A micro servo sold online carries its type and voltage on one side of a black nylon case. That side is flat for 21.4 mm of its length and free from 3 to 19 mm above the base, but one seam crosses it at 14.6 mm and another at 6.6 mm, where the two mouldings lean away from each other by half a degree each. The case is 11.64 mm wide there and must still slide into a 12 mm cut-out with the marking on, without catching or peeling; 200,000 are needed a year.

The cut-out leaves 0.36 mm over the bare case, so the marking has to be thin. PET film 0.1 mm thick uses less than a third of that, and it bends over the slight ridge at the lower seam where a stiff plate would rock.

I make it 19.6 x 10 mm. That leaves 0.9 mm of flat case at each end, so no edge has to wrap round a corner, and the height fits the free band with room for placing it by hand or jig. The corners have a 0.5 mm radius, because a sharp corner of film is the first place to lift when the case slides past an edge.

The outline is a plain rounded rectangle, cut from self-adhesive film on a steel-rule die.

CAD program (CadQuery, mm):

```python
"""Side label."""

import cadquery as cq

LABEL_T = 0.1
SIDE_LABEL_L = 19.6
SIDE_LABEL_H = 10.0
SIDE_LABEL_R = 0.5
SIDE_LABEL = (SIDE_LABEL_L, SIDE_LABEL_H, SIDE_LABEL_R, LABEL_T)


def die_cut(length, width, radius, thickness):
    return (
        cq.Workplane("XY")
        .rect(length, width)
        .extrude(thickness)
        .edges("|Z")
        .fillet(radius)
    )


result = die_cut(*SIDE_LABEL)
```
